This part bolts a 400 W servo motor to its machine and carries the front bearing. Datum: mounting face z = 0, shaft axis, z to the rear.

- Machine: 60 mm square, pilot 50 h7 and 3 high, four M5 cap screws (heads 8.5) on a 70 circle, driven from behind.
- Frame: starts at z = 8.5 with a 56 bore. Its section is a 60 square with 10 x 10 corner channels. The joint must hold water out.
- Four M3 screws come from behind to z = 3, at x, y = (16, 26.5), (-26.5, 16), (-16, -26.5), (26.5, -16).
- Bearing 17 x 35 x 10, up to 0.12 narrow, front face at z = -1.5. A flat ring, 49 across, clamps it from behind with four M2.5 screws at radius 21, on the diagonals. The ring must always press on the bearing first.
- A 19.7 snap ring is fitted from the front.

Loads: 341 N across at the bearing, 4.8 N m. Along the shaft, a spring behind the rear bearing pushes forward with 50 N, and the machine pushes rearward with up to 68 N. It runs warm. 50,000 a year.

Pilot, bearing seat and frame spigot must share one axis, and the volume pays for a die. So it is cast in A380 and those faces are turned.

The seat is 0.015 mm tight. Aluminium outgrows the steel ring by that much within about 40 K, so a front lip with a 22.5 mm opening and the clamp ring hold the bearing too; the snap ring passes the opening. The recess floor lies at z = 8.25, which leaves the bearing 0.25 proud and even a narrow one still proud.

The corners are ears 6 mm thick under the M5 heads. Behind, a 55.97 mm spigot carries an O-ring groove, 0.8 mm deep for 1 mm cord.

From the pilot's face to the recess floor the metal would be 11.25 mm thick. Four pockets in front and four hollows behind bring that to a 3.5 mm web. The ribs between the hollows lie on the diagonals, where the M2.5 threads need metal.

The model, in FreeCAD:

```python
"""Front flange."""

import math
import FreeCAD as App
import Part
from FreeCAD import Vector

SIDE = 60
CHANNEL_AT, CHANNEL_R, EDGE_R = 20, 4.5, 1.5  # corner channels, room for the M5 mounting screws
FLANGE_T = 8.5
LEAD_IN = 0.3
SPIGOT_L, SPIGOT_PLAY = 2.7, 0.03
GROOVE_W = 1.5
GROOVE_DEPTH = 0.8
OUTSIDE_DRAFT = 1.5
INSIDE_DRAFT = 4
POCKET_DRAFT = 6
CAST_STOCK = 0.4
BLEND = 0.5  # inside corners of castings and mouldings
PITCH = {2: 0.4, 2.5: 0.45, 3: 0.5, 5: 0.8, 10: 0.75}
CLEAR = {2: 2.4, 2.5: 2.9, 3: 3.4, 5: 5.5}
TIE_X = 26.5
TIE_Y = 16
TIE_SPOTS = [(TIE_Y, TIE_X), (-TIE_X, TIE_Y), (-TIE_Y, -TIE_X), (TIE_X, -TIE_Y)]
FLANGE_CORNER, EAR_T, BOLT_CIRCLE = 3.5, 6, 70
PILOT_D, PILOT_H, OPENING_D = 49.99, 3, 22.5
POCKET_R0, POCKET_R1, POCKET_RIB, POCKET_DEPTH, POCKET_CORNER = 20.8, 23.8, 7, 2.5, 0.8
FRONT_BEARING = (17, 35, 10)  # 6003
FRONT_BEARING_AT, LIP_RELIEF_D, LIP_RELIEF = -1.5, 30, 0.3
RETAINER_SCREW_R = 21
RETAINER_NIP = 0.25  # the bearing stands proud of the recess, the narrowest by 0.13, so the retainer always springs on its outer ring
FRONT_SEAT_GRIP = 0.015
RECESS_D, RETAINER_THREAD, RETAINER_DRILLED = 50, 5.3, 6.1
HOLLOW_R0, HOLLOW_R1, HOLLOW_FLOOR, HOLLOW_RIB = 20.3, 24, 3, 6.5
TIE_THREAD, TIE_DRILLED = 6.4, 7.2
STATOR_D = 56


def tan(degrees):
    return math.tan(math.radians(degrees))


def polar(r, degrees):
    return r * math.cos(math.radians(degrees)), r * math.sin(math.radians(degrees))


def turned(*points):
    """A round piece, from the (radius, z) corners of its half section."""
    corners = [Vector(r, 0, z) for r, z in points]
    face = Part.Face(Part.makePolygon(corners + corners[:1]))
    return face.revolve(Vector(0, 0, 0), Vector(0, 0, 1), 360)


def rounded(corners, z):
    """Closed outline with square corners, each given as (x, y, radius)."""
    points = [Vector(x, y, z) for x, y, r in corners]
    arcs = []
    for i, p in enumerate(points):
        r = corners[i][2]
        back = (points[i - 1] - p).normalize()
        ahead = (points[(i + 1) % len(points)] - p).normalize()
        arcs.append((p + back * r, p + (back + ahead) * (r * (1 - math.sqrt(0.5))), p + ahead * r))
    edges = []
    for i, arc in enumerate(arcs):
        edges.append(Part.Arc(*arc).toShape())
        edges.append(Part.LineSegment(arc[2], arcs[(i + 1) % len(arcs)][0]).toShape())
    return Part.Wire(edges)


def body_outline(z=0, inset=0):
    """The square with its four corner channels."""
    h, c = SIDE / 2 - inset, CHANNEL_AT - inset
    edge, channel = EDGE_R - inset, CHANNEL_R + inset
    return rounded([(h, c, edge), (c, c, channel), (c, h, edge),
                    (-c, h, edge), (-c, c, channel), (-h, c, edge),
                    (-h, -c, edge), (-c, -c, channel), (-c, -h, edge),
                    (c, -h, edge), (c, -c, channel), (h, -c, edge)], z)


def square_outline(z=0, inset=0):
    h, r = SIDE / 2 - inset, FLANGE_CORNER - inset
    return rounded([(h, h, r), (-h, h, r), (-h, -h, r), (h, -h, r)], z)


def sector(r0, r1, rib, count, corner, z, inset=0):
    """One of the pockets that ribs leave in a ring; it lies on +X."""
    angle = math.radians(180 / count)
    along = Vector(math.cos(angle), math.sin(angle), 0)
    across = Vector(math.sin(angle), -math.cos(angle), 0)
    off, r = rib / 2 + corner, corner - inset

    def rounding(reach, way):
        """Corner arc from the ring to the rib."""
        centre = along * math.sqrt(reach ** 2 - off ** 2) + across * off
        radial = centre * (way / reach)
        centre = centre + Vector(0, 0, z)
        return [centre + radial * r, centre + (radial - across).normalize() * r, centre - across * r]

    outer, inner = rounding(r1 - corner, 1), rounding(r0 + corner, -1)
    low_outer = [Vector(p.x, -p.y, p.z) for p in outer]
    low_inner = [Vector(p.x, -p.y, p.z) for p in inner]
    curves = [
        Part.Arc(low_outer[0], Vector(r1 - inset, 0, z), outer[0]),
        Part.Arc(outer[0], outer[1], outer[2]),
        Part.LineSegment(outer[2], inner[2]),
        Part.Arc(inner[2], inner[1], inner[0]),
        Part.Arc(inner[0], Vector(r0 + inset, 0, z), low_inner[0]),
        Part.Arc(low_inner[0], low_inner[1], low_inner[2]),
        Part.LineSegment(low_inner[2], low_outer[2]),
        Part.Arc(low_outer[2], low_outer[1], low_outer[0]),
    ]
    return Part.Wire([c.toShape() for c in curves])


def on_plate(boss, bottom, top):
    """A boss blended into a plate that is still to be trimmed."""
    plate = Part.makeBox(2 * SIDE, 2 * SIDE, top - bottom, Vector(-SIDE, -SIDE, bottom))
    part = boss.fuse(plate).removeSplitter()
    foot = [e for e in part.Edges if abs(e.CenterOfMass.z - top) < 0.01
            and max(abs(e.CenterOfMass.x), abs(e.CenterOfMass.y)) < SIDE - 1]
    return part.makeFillet(BLEND, foot)


def tapped(d, thread, drilled, point=140):
    """A blind tapped hole that runs from the origin to -Z."""
    core = (d - PITCH[d]) / 2
    return turned((0, 0), (d / 2, 0), (d / 2, -thread), (core, -thread), (core, -drilled), (0, -drilled - core * tan(90 - point / 2)))


def spigot(d, bore, z, way, depth=GROOVE_DEPTH):
    """Corners of a spigot with its O-ring groove, from the face at z outward; way is +1 or -1 along Z."""
    root, end = bore / 2 - depth, z + way * SPIGOT_L
    return [(root, z), (root, z + way * GROOVE_W), (d / 2, z + way * GROOVE_W), (d / 2, end - way * LEAD_IN), (d / 2 - LEAD_IN, end)]


FLANGE_END = FLANGE_T + SPIGOT_L
RETAINER_AT = FRONT_BEARING_AT + FRONT_BEARING[2]
RECESS_AT, FRONT_SEAT_R = RETAINER_AT - RETAINER_NIP, (FRONT_BEARING[1] - FRONT_SEAT_GRIP) / 2
FLANGE_PILOT = [(PILOT_D / 2 - LEAD_IN, -PILOT_H), (PILOT_D / 2, LEAD_IN - PILOT_H), (PILOT_D / 2, 0)]
FLANGE_SPIGOT = spigot(STATOR_D - SPIGOT_PLAY, STATOR_D, FLANGE_T, 1)
FLANGE_BORE = [(RECESS_D / 2 + LEAD_IN, FLANGE_END), (RECESS_D / 2, FLANGE_END - LEAD_IN), (RECESS_D / 2, RECESS_AT),
               (FRONT_SEAT_R + LEAD_IN, RECESS_AT), (FRONT_SEAT_R, RECESS_AT - LEAD_IN), (FRONT_SEAT_R, FRONT_BEARING_AT), (LIP_RELIEF_D / 2, FRONT_BEARING_AT),
               (LIP_RELIEF_D / 2 - LEAD_IN, FRONT_BEARING_AT - LIP_RELIEF), (OPENING_D / 2, FRONT_BEARING_AT - LIP_RELIEF), (OPENING_D / 2, -PILOT_H)]
MOUNT_SPOTS = [polar(BOLT_CIRCLE / 2, 45 + 90 * k) for k in range(4)]
RETAINER_SPOTS = [polar(RETAINER_SCREW_R, 45 + 90 * k) for k in range(4)]


def pilot_pocket():
    size = (POCKET_R0, POCKET_R1, POCKET_RIB, 4, POCKET_CORNER)
    top = POCKET_DEPTH - PILOT_H
    pocket = Part.makeLoft([sector(*size, -PILOT_H),
                            sector(*size, top, POCKET_DEPTH * tan(POCKET_DRAFT))], True, True)
    return pocket.makeFillet(BLEND, [e for e in pocket.Edges if abs(e.CenterOfMass.z - top) < 0.01])


def flange_hollow():
    size = (HOLLOW_R0, HOLLOW_R1, HOLLOW_RIB, 4, 1.5)
    hollow = Part.makeLoft([sector(*size, HOLLOW_FLOOR, (RECESS_AT - HOLLOW_FLOOR) * tan(INSIDE_DRAFT)),
                            sector(*size, RECESS_AT + CAST_STOCK, -CAST_STOCK * tan(INSIDE_DRAFT))], True, True)
    return hollow.makeFillet(0.8, [e for e in hollow.Edges if abs(e.CenterOfMass.z - HOLLOW_FLOOR) < 0.01])


def flange_plate(front, rear):
    """The square with its four thinner ears."""
    inset = (rear - front) * tan(OUTSIDE_DRAFT)
    cross = Part.makeLoft([body_outline(front), body_outline(rear, inset)], True, True)
    square = Part.makeLoft([square_outline(front), square_outline(rear, inset)], True, True)
    return on_plate(cross, front, EAR_T).common(square).removeSplitter()


flange = flange_plate(0, FLANGE_T)
flange = flange.fuse(turned((0, -PILOT_H), *FLANGE_PILOT, (0, 0))).removeSplitter()
flange = flange.fuse(turned((0, FLANGE_T), *FLANGE_SPIGOT, (0, FLANGE_END))).removeSplitter()
flange = flange.cut(turned((0, FLANGE_END), *FLANGE_BORE, (0, -PILOT_H)))

holes = []
for x, y in RETAINER_SPOTS:
    holes.append(tapped(2.5, RETAINER_THREAD, RETAINER_DRILLED).translated(Vector(x, y, RECESS_AT)))
for pocket in (pilot_pocket(), flange_hollow()):
    for k in range(4):
        holes.append(pocket.rotated(Vector(0, 0, 0), Vector(0, 0, 1), 90 * k))
for x, y in MOUNT_SPOTS:
    holes.append(Part.makeCylinder(CLEAR[5] / 2, FLANGE_END + PILOT_H, Vector(x, y, -PILOT_H)))
for x, y in TIE_SPOTS:
    holes.append(tapped(3, TIE_THREAD, TIE_DRILLED).translated(Vector(x, y, FLANGE_T)))
for hole in holes:
    flange = flange.cut(hole)

result = flange.removeSplitter()
Part.show(result)
```
